Between a robot joint's reducer and the next link sits a piece that turns with the output and passes 430 N m, or 565 N m when the brake slips. Taking the link's face as z = 0 with the reducer on the plus side, the link has a 136 mm socket, 13 mm deep, with twelve radial M5 × 16 screws at z = −6.2 and a 3 mm dowel at z = −10.5, midway between two screws, standing 2.8 mm into the bore, while the reducer's face lies at z = 3 with an 84 mm pilot bore and twelve M5 threads on a 98 mm circle. A 35 mm shaft in grease ends at z = 1 and needs a 45 × 4 mm lip seal, a cable tube with a 20 mm spigot and a 22 mm shoulder is bonded in the centre, and the fixed housing surrounds it all with a 146 mm bore; 3,000 a year.

Everything here is concentric, so it is turned from 6061-T6, then drilled, tapped, milled for the notch and anodised. A 135.9 mm spigot fills the socket, a 145 mm collar runs inside the housing with 0.5 mm all round, and a pilot 2 mm high centres the reducer.

The twelve M5 × 20 clamp 10 mm of flange and reach 10 mm into the reducer. At 7 kN each, friction holds 12 × 7000 × 0.15 × 0.049 = 617 N m, above the brake's 565. Their heads lie in counterbores open to the socket's side, where a shallow dish makes room for the wires.

The radial threads are 12 mm deep and would come within about 2 mm of those counterbores, so the two rings of screws are staggered by 15°. One notch, 3.06 mm wide, takes the dowel, and the flange then fits the link in one position only. The seal's seat is cut from the reducer's side, beside the bore for the tube.

The part in CadQuery (millimetres):

```python
"""Large output flange. z points toward the reducer, and the link's face lies at z = -83."""

import cadquery as cq

PITCH = 0.8  # M5
CLEAR = 5.5
HEAD = 8.5  # ISO 4762
SUNK_BY = 0.25  # a countersunk head lies under its round seat
SEAL_W = 4
LEAD_IN = 0.5
PLAY = 0.04  # pilots and bonded seats, off the shaft
SPIGOT_PLAY = 0.1  # spigots that radial screws hold
BAND_T = 1.5
COLLAR_H = 3
COLLAR_IN = 2.5  # the output flange's collar, inside the housing's skin
PILOT_H = 2
CLOCK_PIN, CLOCK_PIN_L, CLOCK_PLAY = 3, 8, 0.06  # one dowel in the link's socket lets the flange fit one way only
CLOCK_SUNK = 0.3
NOTCH_DEPTH = 4

r = 150 / 2  # housing
out = 83  # to the face of the next link
band = 13  # width of the rubber band
spigot_d = 136
ring = (12, 5, 16)  # radial screws: count, thread, length
gear = 32  # frame size of the strain wave gear
driven = (12, 5, 20, 98)  # screws of the output flange: count, thread, length, circle
seal = 45 / 2  # outside of the nose seal
tube = 20 / 2  # spigot of the cable tube

seat_r = r - BAND_T
collar_r = r - COLLAR_IN
pitch_r = round(gear * 1.27, 1)
pilot_r = round(pitch_r + 1.2)
notch_r = seat_r - CLOCK_SUNK - CLOCK_PIN_L
ring_z = band / 2 - 0.3
face_z = LEAD_IN - out - band
dish_z = face_z + driven[1] + 0.5
gear_z = COLLAR_H - out

spigot = (spigot_d - SPIGOT_PLAY) / 2
pilot, top, dish = pilot_r - PLAY / 2, gear_z + PILOT_H, driven[3] / 2 - HEAD / 2 - 3

flange = (
    cq.Workplane("XZ")
    .moveTo(dish + LEAD_IN, face_z)
    .lineTo(spigot - LEAD_IN, face_z)
    .lineTo(spigot, face_z + LEAD_IN)
    .lineTo(spigot, -out)
    .lineTo(collar_r, -out)
    .lineTo(collar_r, gear_z - 0.3)
    .lineTo(collar_r - 0.3, gear_z)
    .lineTo(pilot, gear_z)
    .lineTo(pilot, top - LEAD_IN)
    .lineTo(pilot - LEAD_IN, top)
    .lineTo(seal + LEAD_IN, top)
    .lineTo(seal, top - LEAD_IN)
    .lineTo(seal, top - SEAL_W)
    .lineTo(seal - 2, top - SEAL_W)
    .lineTo(seal - 2, -out)
    .lineTo(tube + 0.3, -out)
    .lineTo(tube, -out - 0.3)
    .lineTo(tube, dish_z)
    .lineTo(dish - 2, dish_z)
    .radiusArc((dish, dish_z - 2), 2)
    .lineTo(dish, face_z + LEAD_IN)
    .close()
    .revolve(360, (0, 0, 0), (0, 1, 0))
)

# screws of the output flange
flange = (
    flange.faces("<Z")
    .workplane(origin=(0, 0, face_z))
    .polarArray(driven[3] / 2, 0, 360, driven[0])
    .cboreHole(CLEAR, HEAD + 1, dish_z - face_z)
)

# how deep the spigot is tapped for the radial screws
ring_depth = round(ring[2] - (seat_r - SUNK_BY - spigot_d / 2) + 1.6 * PITCH, 1)
thread = (
    cq.Workplane("YZ", origin=(spigot_d / 2, 0, -out - ring_z))
    .circle(ring[1] / 2)
    .extrude(-ring_depth)
)
for k in range(ring[0]):
    flange = flange.cut(thread.rotate((0, 0, 0), (0, 0, 1), (k + 0.5) * 360 / ring[0]))

# the notch for the socket's dowel in the end of the spigot
clock_w = CLOCK_PIN + CLOCK_PLAY
clock_notch = (
    cq.Workplane("XY", origin=(-(spigot_d / 2 + notch_r) / 2, 0, face_z))
    .slot2D(spigot_d / 2 - notch_r + clock_w, clock_w)
    .extrude(NOTCH_DEPTH)
)

result = flange.cut(clock_notch)
```
